An 80 mm axial fan (100 m³/h free, 110 Pa) on a rover's cabinet floor draws air up from a tube in the body below, and the two must be joined by a duct; 20 are needed a year. From the fan's axis at the 1.2 mm floor's underside, with x right, y forward and z up, the floor has a 76.4 mm opening and the fan's 25 mm deep frame takes 4.2 × 38 tapping screws at (±35.75, ±35.75), while the 60 mm tube runs along y at x = 44, z = −88.5 and ends at y = 118. Down to z = −27 the duct must stay within x −232 to 48 and y −48 to 136, with 25 mm corners, and the air reaches about 60 °C.

The duct has to turn a right angle and shift 44 mm sideways within 88.5 mm of height. That shape would need a split mould, which 20 a year can't pay for, so it is printed in PA12 powder in one piece.

The 57 mm bore matches the inside of a tube with a 1.5 mm wall. At 60 m³/h the air moves at 0.0167 / 0.00255 = 6.5 m/s. Bends of 70 mm radius on the centre line and a 24° sideways run keep the path smooth, and the duct's wall is 2 mm.

At the top, an 80 × 80 × 14 mm flange takes the fan's own screws in 3.3 mm pilot holes. After fan and floor, 11.8 mm of screw is left to bite. A cone inside the flange opens the duct to the fan's 76.4 mm.

The lower end is a 60.4 mm socket, 14 mm deep, with a chamfered mouth. The tube slides in with 0.4 mm of play for glue.

CAD program (build123d, mm):

```python
"""Fan hood."""

import math
from build123d import *

Y = Vector(0, 1, 0)
DOWN = (Align.CENTER, Align.CENTER, Align.MAX)
CUT = Mode.SUBTRACT
SIDES = (1, -1)


def sin(degrees):
    return math.sin(math.radians(degrees))


def cos(degrees):
    return math.cos(math.radians(degrees))


def corners(x, y):
    return [(a * x, b * y) for a in SIDES for b in SIDES]


TUB_H = 262
BELLY_Z = 160
GASKET_GAP = 1.5
DECK_T = 3
DECK_Z = BELLY_Z + TUB_H + GASKET_GAP
RAIL_H = 20
RAIL_FOOT_T = 4
RAIL_Z = DECK_Z + DECK_T + RAIL_FOOT_T
TOP_Z = RAIL_Z + RAIL_H
TAPPING_PILOT = 3.3
AIR_D = 60
AIR_WALL = 1.5
AIR_X = 136
AIR_Z = 362
AIR_START = -250
AIR_PLAY, HOOD_WALL, HOOD_R, HOOD_SKEW, HOOD_SOCKET, HOOD_FLANGE_T = 0.4, 2, 70, 24, 14, 14
FAN_S = 80
FAN_BORE = 76.4
FAN_AT = (92, -368)
FAN_HOLES = corners(35.75, 35.75)


def outline(points, plane=Plane.XY, edge=fillet):
    """A polygon; a third number rounds (or chamfers) that corner."""
    with BuildSketch() as flat:
        with BuildLine():
            Polyline(*[p[:2] for p in points], close=True)
        make_face()
        for p in points:
            if len(p) > 2:
                edge(flat.vertices().sort_by_distance((p[0], p[1], 0))[0], p[2])
    return plane * flat.sketch


def turned(*rows, mode=Mode.ADD):
    """Revolves a section about z. Rows: diameter, z and, if it has one, the corner's chamfer."""
    revolve(outline([(row[0] / 2, *row[1:]) for row in rows], Plane.XZ, chamfer), Axis.Z, mode=mode)


def block(w, h, start, end, r=0, at=(0, 0), mode=Mode.ADD):
    with BuildSketch(Plane.XY.offset(start), mode=Mode.PRIVATE) as flat:
        with Locations(at):
            RectangleRounded(w, h, r) if r else Rectangle(w, h)
    extrude(flat.sketch, end - start, mode=mode)


def holes(d, points, plane=Plane.XY, depth=40):
    """Round holes through a wall that lies about the plane."""
    with Locations(*[plane.location * Pos(*p) for p in points]):
        Cylinder(d / 2, depth, mode=CUT)


bore, socket, side, drop = AIR_D - 2 * AIR_WALL, AIR_D + AIR_PLAY, AIR_X - FAN_AT[0], AIR_Z - TOP_Z
mouth = Plane((side, AIR_START + HOOD_SOCKET - FAN_AT[1], drop), z_dir=Y)
with BuildLine() as way:
    FilletPolyline((0, 0, 0), (0, 0, drop), (side, side * cos(HOOD_SKEW) / sin(HOOD_SKEW), drop), mouth.origin, radius=HOOD_R)
with BuildPart() as hood:
    block(FAN_S, FAN_S, -HOOD_FLANGE_T, 0, 4)
    with Locations(mouth):
        Cylinder(socket / 2 + HOOD_WALL, HOOD_SOCKET + HOOD_WALL, align=DOWN)
    for d, mode in ((bore + 2 * HOOD_WALL, Mode.ADD), (bore, CUT)):
        with BuildSketch():
            Circle(d / 2)
        sweep(path=way.line, mode=mode)
    holes(socket, [(0, 0)], mouth, 2 * HOOD_SOCKET)
    chamfer(hood.edges().filter_by(GeomType.CIRCLE).group_by(Axis.Y)[-1].sort_by(SortBy.RADIUS)[0], 0.8)
    turned((0, 0), (FAN_BORE, 0), (bore - 4, -HOOD_FLANGE_T), (0, -HOOD_FLANGE_T), mode=CUT)
    holes(TAPPING_PILOT, FAN_HOLES)

result = hood.part
```
